- Sits flat on top of a floor squeegee, near its end, and rolls along door frames and posts before the squeegee's housing touches them.
- Datum: top of the threaded insert that carries it, on its upright axis. The housing's top lies 0.5 mm lower.
- It turns on a shoulder screw: shoulder 5 mm across and 6 mm long, head 9 mm across and 4 mm high.
- The housing's front edge passes 19.7 mm from the axis, and its rear edge 21.9 mm. The roller should stand at least 4 mm proud of both. The housing's end lies 38 mm from the axis and has a rubber buffer of its own, 2.5 mm thick.
- The nearest obstacle on the squeegee is a 15 mm screw boss, 61 mm from the axis. When the raised squeegee swings to its stop, a drive wheel's tyre comes to 42 mm from the axis.
- Worst load: 180 N sideways, when one drive wheel pushes the squeegee against a post.
- Wet, with grit and detergent; no grease.
- 4,000 a year, two on each robot.

At 54 mm across, the roller stands 7 mm proud of the front edge and 5 mm of the rear one. It also stays 26 mm clear of the screw boss and 15 mm clear of the tyre. The housing's end reaches 11 mm past the roller; there the rubber buffer touches first.

Acetal runs on a steel shoulder without grease and hardly swells in water. The hub is 5.7 mm high on a 6 mm shoulder, so the tightened screw leaves 0.3 mm of play. Its bore is 5.2 mm. Under 180 N the hub sees 180/(5 x 5.7) = 6 MPa.

The rest is an inverted cup: a 3 mm web on top and a 3 mm skirt 9.5 mm high. A solid disc would sink as it cools in the mould. A 10 mm recess takes the screw's head, which then stands only 0.5 mm proud. The bevelled upper edge has no stated duty. All walls but the short bore have slight draft, so a plain two-part mould makes it.

CAD program (CadQuery, mm):

```python
"""Guide roller."""

import cadquery as cq

GUIDE_D = 54

GUIDE_ROLLER = [
    (2.6, 0),
    (6.4, 0),
    (7.6, 6.5),
    (GUIDE_D / 2 - 3.2, 6.5),
    (GUIDE_D / 2 - 3, 0),
    (GUIDE_D / 2, 0),
    (GUIDE_D / 2 - 0.15, 7.5),
    (GUIDE_D / 2 - 2, 9.5),
    (5.1, 9.5),
    (5, 5.7),
    (2.6, 5.7),
]

result = (
    cq.Workplane("XZ")
    .polyline(GUIDE_ROLLER)
    .close()
    .revolve(360, (0, 0, 0), (0, 1, 0))
)
```
